- RJ45 socket on a patch panel's circuit board; latch side down.
- Datum: port centre on the board's front face; y up, z to the front.
- Plug: IEC 60603-7; face at z 16.5.
- Board: 1.6 thick, 2 mm holes at (-6.3, -4.2) and (6.3, 3); 1.8 free behind it.
- Steel plate: rear face at z 13; window from y -8.15 to 8.15, shared with neighbours at 15.5 pitch.
- Bezel on the plate's front: z 14.5 to 16.5; opening from y -8.05 to 8.05, shared likewise.
- Terminal rows behind the board: y -14.2 to -8.2 and 11.8 to 17.8. Their 150 N punch-down blows must reach the plate.
- Free height: y -15.6 to 19.2.
- Spring insert, from the board side: plate 9.9 wide, y -4.05 to 7.1, 1.3 thick; arms 11.9 across, 3.4 high about y -0.6, hooking at z 6.4.
- Eight spring tips, 0.45 wide, 1.02 pitch, rest at y 3.65, z 13.2; plugs lift them.
- Plug: 20 N push, 75 N pull.
- 60 °C, soldering nearby, V-0.
- 600,000 a year.

Solder heat and steady spring pressure call for PBT-GF30 V0. At 600,000 a year it must leave a multi-cavity mould without slides, so a front core forms the plug's cavity and a rear core the spring chamber, the comb and the room behind the latch catches.

- **Cavity:** draft brings it to 11.9 x 6.8 mm at the stop, 8.8 behind the face. The catches are 2.4 deep.
- **Nose:** 15.3 x 15.8 mm, through the plate's window. The taller body behind it stops a pull against the steel.
- **Fins:** 1.3 mm thick, above and below, across both terminal rows. Draft leaves 1.07 at the board, so a blow over a row's 6 mm gives 150 / 6.4 = 23 MPa.
- **Comb:** 0.6 mm slots keep the 0.45 mm tips apart, and a ledge holds them at rest.
- **Pegs:** two of 1.85 mm at opposite corners, clear of the neighbours', heat-staked behind the board.

The model, in CadQuery:

```python
"""Jack housing. Stands on the board at z = 0; its fins back the terminal rows, and bear on the steel plate above and below its window."""

import cadquery as cq
from math import cos, radians, tan

PLAY, ROOM = 0.1, 0.5  # between small mouldings, and between a row of them and its window
DRAFT = 0.5
SLOPE = tan(radians(DRAFT))
PANEL_H = 44
SHEET = 1.5
PORT_Z = 20.2
PORT_DROP = PANEL_H / 2 - PORT_Z
BEZEL_T = 2
JACK_W, JACK_H = 15.3, 15.8
MOUTH_W, MOUTH_H, MOUTH_FLOOR = 12.05, 6.95, -4.1  # the draft leaves 11.9 x 6.8 at the stop
LATCH_W, LATCH_STEP, LEVER_W = 6.3, 1.5, 4.06
GROOVE_D, GROOVE_H = 0.5, 4.2
CATCH_DEPTH, STOP_DEPTH = 2.4, 8.8
PINS, PIN_PITCH = 8, 1.02
JACK_L, JACK_WALL, JACK_FRONT, SHOULDER, FIN_Y = 16.5, 1.3, 1.9, 9.4, 16.5
LATCH_ROOM_W, LATCH_ROOM_TOP, CHAMBER_W, CHAMBER_L = 6.7, -1, 9.2, 4
COMB_H, COMB_D, COMB_SLOT, COMB_ANGLE, COMB_ROOF, LEDGE_Y = 1.2, 0.85, 0.6, 33, 13.3, 3.65
PEG_XYS, PEG_D, PEG_LEAD, STAKE_D, STAKE_H = [(-6.3, -4.2), (6.3, 3)], 1.85, 0.4, 2.6, 1.4
SEAT_W = 10
SEAT_TOP = 7.15
INSERT_T = 1.3
ARM_SPAN = 11.8
ARM_W = 3.4
SNAP_Z = 6.4
SPRING_T = 0.35
ROOT_Z, ELBOW_Z, ARM_ANGLE, TIP_ANGLE = 2.1, 10.8, 9, 40
SHORT_TAIL = 0.5
BOARD_T = 1.6
NOSE_L = BEZEL_T + SHEET
JACK_PARTING = JACK_L - NOSE_L
PIN_XS = [(i - (PINS - 1) / 2) * PIN_PITCH for i in range(PINS)]
GROOVE_Y = MOUTH_FLOOR + MOUTH_H / 2


def band(width, low, high, z0, z1, draft=DRAFT):
    """A rectangle about the y axis, between two heights, drawn out from z0 to z1 and narrowing by the mould's draft."""
    return (
        cq.Workplane("XY", origin=(0, (low + high) / 2, z0))
        .rect(width, high - low)
        .extrude(z1 - z0, taper=draft)
    )


def stud(grip):
    """A stud that passes down through so thick a piece, drawn as heat-staked; as moulded, it is straight and runs 2.8 past the piece, which gives the head's volume."""
    return (
        cq.Workplane("XY")
        .circle(PEG_D / 2)
        .extrude(-grip)
        .union(cq.Workplane("XY", origin=(0, 0, -grip)).circle(STAKE_D / 2).extrude(-STAKE_H))
        .faces("<Z")
        .edges()
        .chamfer(PEG_LEAD)
    )


def plug_room():
    """What the front core leaves open in a jack: the plug's cavity, its side grooves and the two latch slots."""
    catch_z = JACK_L - CATCH_DEPTH
    return (
        band(MOUTH_W, MOUTH_FLOOR, MOUTH_FLOOR + MOUTH_H, JACK_L, JACK_L - STOP_DEPTH)
        .union(band(MOUTH_W + 2 * GROOVE_D, GROOVE_Y - GROOVE_H / 2, GROOVE_Y + GROOVE_H / 2, JACK_L, SNAP_Z))
        .union(band(LATCH_W, MOUTH_FLOOR - LATCH_STEP, 0, JACK_L, catch_z, draft=0))
        .union(band(LEVER_W, -SHOULDER, 0, JACK_L, catch_z, draft=0))
    )


def spring_room():
    """What the rear core leaves open: the insert's seat, the springs' chamber and comb, and the room behind the catches."""
    arms_low, arms_high = GROOVE_Y - ARM_W / 2 - PLAY, GROOVE_Y + ARM_W / 2 + PLAY
    front, roof = JACK_L - JACK_FRONT, SEAT_TOP - JACK_L * SLOPE
    elbow_y = SHORT_TAIL + (ELBOW_Z - ROOT_Z) * tan(radians(ARM_ANGLE))
    under_elbow = elbow_y - SPRING_T / 2 / cos(radians(TIP_ANGLE))
    ledge = ELBOW_Z + (LEDGE_Y - under_elbow) / tan(radians(TIP_ANGLE))  # the tips press on its edge

    room = (
        band(SEAT_W, MOUTH_FLOOR, SEAT_TOP, 0, INSERT_T)
        .union(band(ARM_SPAN + 2 * PLAY, arms_low, arms_high, 0, SNAP_Z))
        .union(band(CHAMBER_W, MOUTH_FLOOR, SEAT_TOP, 0, CHAMBER_L))
        .union(band(CHAMBER_W, arms_low, SEAT_TOP, 0, ledge))
        .union(band(CHAMBER_W, LEDGE_Y, SEAT_TOP, 0, front - COMB_H))
        .union(band(LATCH_ROOM_W, JACK_WALL - SHOULDER, LATCH_ROOM_TOP, 0, JACK_L - CATCH_DEPTH))
    )

    # the comb leans back along the path of the tips
    comb = (
        cq.Workplane("XY")
        .box(SEAT_W, JACK_L / 2, COMB_D * 2)
        .rotate((0, 0, 0), (1, 0, 0), -COMB_ANGLE)
        .translate((0, roof, COMB_ROOF))
    )
    room = room.cut(comb)

    slot = (
        cq.Workplane("YZ")
        .polyline([
            (LEDGE_Y, ELBOW_Z),
            (roof, ELBOW_Z),
            (roof, COMB_ROOF),
            (roof - (front - COMB_ROOF) / tan(radians(COMB_ANGLE)), front),
            (LEDGE_Y, front),
        ])
        .close()
        .extrude(COMB_SLOT / 2, both=True)
    )
    for x in PIN_XS:
        room = room.union(slot.translate((x, 0, 0)))
    return room


jack = (
    band(JACK_W, -JACK_H / 2, JACK_H / 2, JACK_PARTING, JACK_L)
    .union(band(CHAMBER_W + 2 * JACK_WALL + ROOM, 0, SEAT_TOP + JACK_WALL, JACK_PARTING, 0))
    .union(band(JACK_W, MOUTH_FLOOR - JACK_WALL, MOUTH_FLOOR + MOUTH_H + JACK_WALL, JACK_PARTING, 0))
    .union(band(LATCH_ROOM_W + 2 * JACK_WALL, -SHOULDER, 0, JACK_PARTING, 0))
    .union(band(JACK_WALL, PORT_DROP - FIN_Y, PORT_DROP + FIN_Y, JACK_PARTING, 0))
    .cut(plug_room())
    .cut(spring_room())
)
for x, y in PEG_XYS:  # at opposite corners, clear of the neighbours'
    jack = jack.union(stud(BOARD_T).translate((x, y, 0)))

result = jack
```
